The base of a table-top robot arm holds the shoulder drive and the wiring. Datum: shoulder axis, x forward, z up from the table; mm.
- Table: four M8 on a 144 square, two 6 mm dowels at (72, ±52).
- Ring on top, face at z 283: spigot 119.88 × 3, four M6 on a 136 circle at 45°. A drive 110 across enters from above.
- Rear plate at x −82, 101 wide, z 24 to 276: four M4 at y ±45, z 29 and 271. Its fittings fill 88 of width, z 37 to 257, except the corner at y 38, z 43.
- Bottom disc 159 × 1.5, four M4 on 151 at 45°, button heads 2.2 high, clear of the table.
- Front flat at x 64: two M4 at y ±30, z 246.
- A bare M4 earth point, reachable behind the rear plate.
- Loads: 116 N m about the axis, 68 N m tilting.
- 1,200 a year.

A tall hollow base, 1,200 times a year, suits A356 gravity die cast round a sand core. The core leaves through the open top and sole.

The column is 155 mm across with a 9 mm wall. As a closed tube it would see about 68,000 / 142,000 = 0.5 MPa from tilting; the rear opening raises that, so a flat-backed box frames it. Near the top the hollow closes to a 120 mm seat, which passes the drive and leaves a land nearly 15 mm wide for the M6 threads.

The die parts across the column, so foot and box lean 1.5°. Spot faces give the bolts' heads level seats on the leaning foot, with 17 mm of metal below. Behind the front flat, the hollow steps in to keep 5.5 mm of metal for the threads.

A 4.5 mm recess sinks the bottom disc and its screw heads. The earth boss fills the free corner of the 91 mm wide window. Sole, top, rear face and seats are milled.

CAD program (CadQuery, mm):

```python
"""Pedestal."""

import math
import cadquery as cq

LEAD_IN = 0.5
COARSE = {3: 0.5, 4: 0.7, 5: 0.8, 6: 1.0, 8: 1.25}
CLEAR = {3: 3.4, 4: 4.5, 5: 5.5, 6: 6.6, 8: 9}


class Holes:
    """Holes of one size that enter a face. kind: plain, flat (counterbore), ream or tap (through), blind tap."""

    def __init__(self, face, spots, d, depth, kind="plain"):
        self.face = face
        self.spots = spots
        self.d = d
        self.depth = depth
        self.kind = kind

    @property
    def drilled(self):
        return self.depth + 3 * COARSE[self.d]

    @property
    def core(self):
        """The size of the drill."""
        return round(self.d - COARSE[self.d], 2)


def top(z):
    return cq.Plane((0, 0, z), (1, 0, 0), (0, 0, 1))


def under(z):
    return cq.Plane((0, 0, z), (1, 0, 0), (0, 0, -1))


def side(angle, r, z):
    """The face at radius r that looks outward at that angle."""
    c, s = math.cos(math.radians(angle)), math.sin(math.radians(angle))
    return cq.Plane((r * c, r * s, z), (-s, c, 0), (c, s, 0))


def polar(d, angles):
    return [(d / 2 * math.cos(math.radians(a)), d / 2 * math.sin(math.radians(a))) for a in angles]


def circle_of(d, count, start=45):
    return polar(d, [start + 360 * k / count for k in range(count)])


def pairs(*spots):
    return [(x, way * y) for x, y in spots for way in (1, -1)]


def lean(height, degrees):
    return height * math.tan(math.radians(degrees))


FOOT, FOOT_R, FOOT_T, FOOT_PITCH = 172, 14, 18, 144
COLUMN_D, COLUMN_WALL, COLUMN_TAPER, ROOT_R = 155, 9, 0.6, 4
DIE_DRAFT = 1.5  # the die parts across the column, and the flat faces of foot and box lean away from there
BOX_X, BOX_W, BOX_TOP, PEDESTAL_TOP = -82, 107, 279, 283
NECK_D, NECK_Z = 120, 266
RECESS_X, RECESS_Z = 64, (235, 271)
RECESS_RAMP = (RECESS_Z[0] - 11, RECESS_Z[0] - 2)  # the hollow follows the recess's sill, so that the wall stays even there
WINDOW_W, WINDOW_Z, WINDOW_R = 91, (36, 264), 6  # the shoulder motor is plugged through it
BOTTOM_D = 160
BOTTOM_DEPTH = 4.5


def rear(depth=0):
    """The plane that far outside the box's rear face."""
    return cq.Plane((BOX_X - depth, 0, 0), (0, -1, 0), (-1, 0, 0))


RING_PCD = 136
FOOT_HOLES = Holes(top(FOOT_T), pairs((FOOT_PITCH / 2, FOOT_PITCH / 2), (-FOOT_PITCH / 2, FOOT_PITCH / 2)), CLEAR[8], FOOT_T)  # four M8 on a 144 square
FOOT_SEATS = Holes(top(FOOT_T + 1), FOOT_HOLES.spots, 19, 2, "flat")
FOOT_DOWELS = Holes(FOOT_SEATS.face, pairs((FOOT_PITCH / 2, 52)), 6, FOOT_T + 1, "ream")
RING_TAPS = Holes(top(PEDESTAL_TOP), circle_of(RING_PCD, 4), 6, 12, "blind tap")
BOTTOM_TAPS = Holes(under(BOTTOM_DEPTH), circle_of(151, 4), 4, 8, "blind tap")
PLATE_TAPS = Holes(rear(), [(u, v) for v in (29, 271) for u in (-45, 45)], 4, 8, "blind tap")
RECESS_TAPS = Holes(side(0, RECESS_X, 246), [(-30, 0), (30, 0)], 4, 8, "tap")
EARTH_BOSS, EARTH_BOSS_R = (7 - WINDOW_W / 2, WINDOW_Z[0] + 7), 5.5  # the pedestal's own earth point, in the window's corner
EARTH_SEAT = Holes(rear(-8), [EARTH_BOSS], 12, 2, "flat")  # left bare of paint
EARTH_TAP = Holes(rear(-8 - EARTH_SEAT.depth), [EARTH_BOSS], 4, 10, "blind tap")
DRAFT = 1


def turned(outside):
    """A turned piece from (diameter, z) along its outside."""
    section = [(0, outside[0][1]), *[(d / 2, z) for d, z in outside], (0, outside[-1][1])]
    return cq.Workplane("XZ").polyline(section).close().revolve(360, (0, 0), (0, 1))


def oblong(plane, at, w, h, r):
    return cq.Workplane(plane).center(*at).rect(w - 2 * r, h - 2 * r).offset2D(r)


def both_sides(half):
    return [*[(x, -y) for x, y in half], *reversed(half)]


def seat(d, mouth, floor):
    """A bored seat with a lead-in at its mouth."""
    way = math.copysign(LEAD_IN, floor - mouth)
    return turned([(d + 2 * LEAD_IN, mouth), (d, mouth + way), (d, floor)])


def drill(body, *sets):
    for holes in sets:
        body = body.cut(cq.Workplane(holes.face).pushPoints(holes.spots).circle(holes.d / 2).extrude(-holes.depth))
        if "blind" in holes.kind:
            body = body.cut(cq.Workplane(holes.face).pushPoints(holes.spots).circle(holes.core / 2).extrude(-holes.drilled))
    return body


def foot_draft(x):
    """How much wider a side, and higher, the foot is at x than at its bolts."""
    return lean(FOOT_PITCH / 2 - abs(x), DIE_DRAFT)


def box_section(depth):
    """The box behind the column, that far outside its rear face."""
    half, grow = BOX_W / 2 - lean(depth, DIE_DRAFT), -lean(depth, DIE_DRAFT)
    high = half - lean(BOX_TOP - FOOT_T, COLUMN_TAPER)
    corners = [(-half, FOOT_T - 1), (half, FOOT_T - 1), (high, BOX_TOP + grow), (-high, BOX_TOP + grow)]
    return cq.Workplane(rear(depth)).polyline(corners).close().val()


def pedestal_outside():
    """The pedestal's skin."""
    slope = (
        cq.Workplane("XZ")
        .polyline([(0, 0), (FOOT, 0), (FOOT, FOOT_T + foot_draft(FOOT)), (0, FOOT_T + foot_draft(0))])
        .close()
        .extrude(FOOT, both=True)
    )
    foot = (
        cq.Workplane("XY")
        .polyline(both_sides([(x, FOOT / 2 + foot_draft(x)) for x in (0, FOOT / 2)]))
        .close()
        .extrude(2 * FOOT_T)
        .edges("|Z and >X")
        .fillet(FOOT_R)
        .intersect(slope)
        .faces(">Z")
        .edges("not <X")
        .fillet(1.5)
    )
    column = turned([(COLUMN_D - 2 * lean(z - FOOT_T, COLUMN_TAPER), z) for z in (FOOT_T - 1, PEDESTAL_TOP)])
    front = cq.Workplane("YZ").rect(2 * FOOT, 4 * FOOT).extrude(FOOT)
    return (
        foot.union(column)
        .intersect(front)
        .faces("%CONE")
        .edges("<Z")
        .fillet(ROOT_R)
        .mirror("YZ", union=True)
        .union(cq.Workplane(obj=cq.Solid.makeLoft([box_section(0), box_section(BOX_X / 2)])))
    )


def pedestal_room():
    """The hollow, open above and below, with a flat behind the front recess."""
    d, flat, cone = COLUMN_D - 2 * COLUMN_WALL, RECESS_X - 6, 8
    taper = lean(NECK_Z - cone, COLUMN_TAPER)
    behind_recess = (
        cq.Workplane("XZ")
        .polyline([(d / 2, RECESS_RAMP[0]), (flat + 0.5, RECESS_RAMP[1]), (flat + 0.5, PEDESTAL_TOP), (d / 2, PEDESTAL_TOP)])
        .close()
        .extrude(d / 2, both=True)
    )
    return turned([(d, 0), (d - 2 * taper, NECK_Z - cone), (NECK_D, NECK_Z), (NECK_D, PEDESTAL_TOP)]).cut(behind_recess)


def pedestal_window(out=10):
    """The opening behind the connector plate, less the earth boss in its corner."""
    sections = [
        oblong(
            rear(depth),
            (0, sum(WINDOW_Z) / 2),
            WINDOW_W + 2 * lean(depth + 12, DRAFT),
            WINDOW_Z[1] - WINDOW_Z[0] + 2 * lean(depth + 12, DRAFT),
            WINDOW_R,
        ).val()
        for depth in (-36, out)
    ]
    boss = oblong(EARTH_SEAT.face, [at + EARTH_BOSS_R - 10 for at in EARTH_BOSS], 20, 20, EARTH_BOSS_R).extrude(-30)
    return cq.Workplane(obj=cq.Solid.makeLoft(sections)).cut(boss)


def pedestal_recess(out=80):
    slope = lean(out - RECESS_X, 5)
    return (
        cq.Workplane("XZ")
        .polyline([(RECESS_X, RECESS_Z[0]), (out, RECESS_Z[0] - slope), (out, RECESS_Z[1] + slope), (RECESS_X, RECESS_Z[1])])
        .close()
        .extrude(45, both=True)
        .edges("|Y")
        .fillet(2)
    )


pedestal = (
    pedestal_outside()
    .cut(pedestal_room().add(pedestal_window()).add(pedestal_recess()))
    .cut(seat(NECK_D, PEDESTAL_TOP, NECK_Z - 2))
    .cut(cq.Workplane("XY").circle(BOTTOM_D / 2).extrude(BOTTOM_DEPTH))
)
result = drill(pedestal, FOOT_HOLES, FOOT_SEATS, FOOT_DOWELS, RING_TAPS, BOTTOM_TAPS, PLATE_TAPS, RECESS_TAPS, EARTH_SEAT, EARTH_TAP)
```
